This part ends a robot carriage's outward travel and also closes the clamp that holds the end of its drive belt. The clamp's lower half is 60 × 60 mm and 17.5 mm high, lies on a steel beam with an 8 mm wall, and has four M6 clearance holes at ±20 mm along and ±23.5 mm across from its centre, over threads in the beam; its open belt channel faces up. Two bumpers, 25 mm in diameter and 40 mm high with M6 × 10 studs, must meet the carriage 80 mm inboard of that centre, at -16 and 12 mm across and 17 mm above the clamp, and stop 74 kg from 1.8 m/s, about 12 kN at its peak if they give 20 mm. Yearly need: 400.

Closing the belt clamp and backing the bumpers both want a stiff block with a flat underside, so one piece does both. It is milled from aluminium 6061.

The bumpers are 40 mm high and must meet the carriage at 80 mm, so the block's face stands 40 mm from the centre. That makes it 70 mm long, 10 mm past the clamp. At 60 mm wide and 30 mm high it backs both bumpers over their whole diameter. Their M6 threads are 12 mm deep.

Four M6 × 50 screws in counterbores go through block and clamp into the beam. The blow acts 34.5 mm above the beam and tips the block about its rear edge. The two front screws, 50 mm from that edge, take about 12,000 × 34.5 / 50 / 2 = 4.1 kN each.

The model, in CadQuery:

```python
"""Stop block."""

import math
import cadquery as cq


def grid(us, vs):
    return [(u, v) for u in us for v in vs]


PITCH = {3: 0.5, 4: 0.7, 5: 0.8, 6: 1, 8: 1.25, 10: 1.5, 12: 1.75, 16: 2}
CLEAR = {3: 3.4, 4: 4.5, 5: 5.5, 6: 6.6, 8: 9, 10: 11, 12: 13.5, 16: 18}
COUNTERBORE = {4: (8, 4.5), 5: (10, 5.5), 6: (11, 6.5)}
TRAVERSE_BELT_Y = 2
ANCHOR_L = 60
ANCHOR_HOLES = grid((-20, 20), (-23.5, 23.5))
STOP_BLOCK_H = 30
STOP_BLOCK_NOSE = 10
OUTER_BUFFERS = [(y - TRAVERSE_BELT_Y, 17) for y in (-14, 14)]


def tapped(body, points, size, depth, pitch=None):
    """Blind threads, with the tap drill's run beyond them."""
    pitch = pitch or PITCH[size]
    drill = round(size - pitch + 0.01, 1)
    return (
        body.pushPoints(points)
        .hole(size, depth)
        .pushPoints(points)
        .hole(drill, depth + math.ceil(3 * pitch))
    )


stop = (
    cq.Workplane("XY")
    .box(ANCHOR_L + STOP_BLOCK_NOSE, ANCHOR_L, STOP_BLOCK_H, centered=(True, True, False))
    .translate((STOP_BLOCK_NOSE / 2, 0, 0))
    .faces(">Z")
    .workplane(origin=(0, 0, 0))
    .pushPoints(ANCHOR_HOLES)
    .cboreHole(CLEAR[6], *COUNTERBORE[6])
)
stop = tapped(stop.faces(">X").workplane(origin=(0, 0, 0)), OUTER_BUFFERS, 6, 12)

result = stop
```
